- Carries current from the top of a coin cell to a circuit card in a toy: 25 mA running, 60 mA stalled.
- Datum: the cell's centre, on the card's surface. The cell is 20 mm across and 3.2 mm high.
- The solder land lies on the centreline behind the cell, between 12 and 29 mm from the datum.
- The cell slides in from the front, opposite the land, and must find its own way under.
- A cover leaves 4.9 mm of height above the card and a passage 6.2 mm wide behind the cell, ending 29.3 mm from the datum. Between 13.4 and 14.7 mm from the datum, a rib of the cover comes down to 0.3 mm above the card, to hold the contact's foot down.
- It has to stand unaided in wet solder paste until the oven has passed.
- Dry indoor use; 20,000 a year.

One strip can be foot, riser and spring. I take phosphor bronze, 5.0 x 0.3 mm, because it conducts, springs and solders. It is sheared from strip of its own width, formed on a multi-slide and nickel plated.

The foot is 16 mm long. The whole leaf's centre of mass lies about 15 mm from the heel, still over the foot, so it stands by itself in the paste. A 10 mm foot would let it tip toward the cell.

From the riser, a 9 mm arm slopes down by 5 degrees and touches 1.8 mm behind the cell's centre. The toe then rises at 30 degrees, so the incoming cell lifts it. Its tip stays 0.1 mm under the cover.

This is the shape with the cell in place. Forming must set the free arm lower. As a clamped beam the arm gives at most 3 x 110,000 x 0.01125 / 9³ = 5 N/mm, so a few tenths are enough. The pressing force is to be tested.

CAD program (CadQuery, mm):

```python
"""Cell contact. A leaf along x: its foot is soldered down behind the cell, and its arm presses on the cell's top.

The origin is the heel, on the card's surface 28.4 mm behind the cell's centre; x points to the front and z up.
"""

import math
import cadquery as cq

CELL_H = 3.2
CONTACT_T, CONTACT_W, CONTACT_R = 0.3, 5.0, 0.6
CONTACT_FOOT = 16.0
CONTACT_ARM = 9.0
CONTACT_TOE = 2.4
CONTACT_SLOPE, CONTACT_LEAD = 5.0, 30.0


def contact_runs():
    """The cell contact from heel to toe: each straight length, and the bend that follows it (up is positive)."""
    mid, slope = CONTACT_R + CONTACT_T / 2, math.radians(CONTACT_SLOPE)
    riser = CELL_H + CONTACT_ARM * math.sin(slope) + mid * (1 - math.cos(slope)) - mid * (1 + math.cos(slope))
    return [(CONTACT_FOOT, 90), (riser, -90 - CONTACT_SLOPE), (CONTACT_ARM, CONTACT_SLOPE + CONTACT_LEAD), (CONTACT_TOE, 0)]


middle = cq.Workplane("XZ", origin=(0, 0, CONTACT_T / 2))
heading = 0
for length, bend in contact_runs():
    middle = middle.polarLine(length, heading)
    if bend:
        chord = 2 * (CONTACT_R + CONTACT_T / 2) * math.sin(math.radians(abs(bend) / 2))
        direction = math.radians(heading + bend / 2)
        middle = middle.tangentArcPoint((chord * math.cos(direction), chord * math.sin(direction)), relative=True)
        heading += bend

contact = (
    cq.Workplane("YZ", origin=(0, 0, CONTACT_T / 2))
    .rect(CONTACT_W, CONTACT_T)
    .sweep(middle.wire())
)

result = contact
```
